- Carries 25 A along a circuit board, past a stretch where the board narrows to 7 mm over a length of 35.5 mm. It must also stiffen that stretch.
- Datum (mm): the piece's middle, on the board's top. The board is 1.6 thick.
- Solder holes, 2.2 wide, on one line at ±21.75 and ±25.25.
- The opposite pole, at up to 72 V from this one, has its solder holes, also 2.2 wide, on a line 3 to the side: at 15.75 and 19.25 from the middle at one end, and at 27.75 and 31.25 at the other. Two identical pieces are used, turned to no particular end.
- The opposite pole's piece runs parallel, 3 away centre to centre; keep 2 clear between them.
- Ceiling: 12.9 above the board.
- Needed: 40,000 a year.

With 3 mm between centres and 2 mm to keep clear, the bar can be only 1 mm thick, so it stands on edge. At 8 mm high it carries 25 / 8 = 3.1 A/mm2. Its height also makes it about a hundred times as stiff as the narrow board under it.

Copper is cut flat in one stroke by a compound die, then tinned so that it solders well. No bending is needed.

Each end has a foot 5.9 mm long, which spans its own two holes. Lengthwise it ends only 0.2 mm short of the opposite pole's holes, so it must clear their pads sideways: with round pads 3.2 mm wide, 3 - 0.5 - 1.6 = 0.9 mm is left, enough for 72 V. The board must not let the opposite pole's copper spread under a foot. Between the feet the bar is lifted 1.5 mm off the board and passes over foreign copper; its top is at 9.5 mm. Two legs per foot, 1.6 x 1 mm, fit the round holes and share the current. They are 3 mm long and come out 1.4 mm under the board for the solder.

CAD program (FreeCAD, mm):

```python
"""Bus bar, drawn lying flat: x runs along it from its middle, y up from the board's top, z through its thickness from one face."""

import FreeCAD as App
import Part
from FreeCAD import Vector

SIDES = (-1, 1)
BAR_T = 1
BAR_HEIGHT = 8
BAR_LIFT = 1.5
BAR_LEGS, BAR_LEG, BAR_FOOT = (21.75, 25.25), 1.6, 5.9  # each foot stands on its own two pads
LEAD = 3
BAR_PINS = [(0, side * y, 1.9) for side in SIDES for y in BAR_LEGS]


def upright_edges(shape):
    return [e for e in shape.Edges if abs(e.tangentAt(e.FirstParameter).z) > 0.99]


middle = sum(BAR_LEGS) / 2
notch_length = 2 * middle - BAR_FOOT
notch = Part.makeBox(notch_length, 2 * BAR_LIFT, BAR_T, Vector(-notch_length / 2, -BAR_LIFT, 0))
legs = [
    Part.makeBox(BAR_LEG, LEAD, BAR_T, Vector(y - BAR_LEG / 2, -LEAD, 0))
    for _, y, _ in BAR_PINS
]

bar_length = 2 * middle + BAR_FOOT
bar = Part.makeBox(bar_length, BAR_LIFT + BAR_HEIGHT, BAR_T, Vector(-bar_length / 2, 0, 0))
bar = bar.cut(notch)
bar = bar.makeFillet(1, [e for e in upright_edges(bar) if e.CenterOfMass.y > BAR_LIFT / 2 + 0.1])
bar = bar.fuse(legs).removeSplitter()
bar = bar.makeFillet(0.5, [e for e in upright_edges(bar) if e.CenterOfMass.y < -LEAD + 0.1])

result = bar
Part.show(result)
```
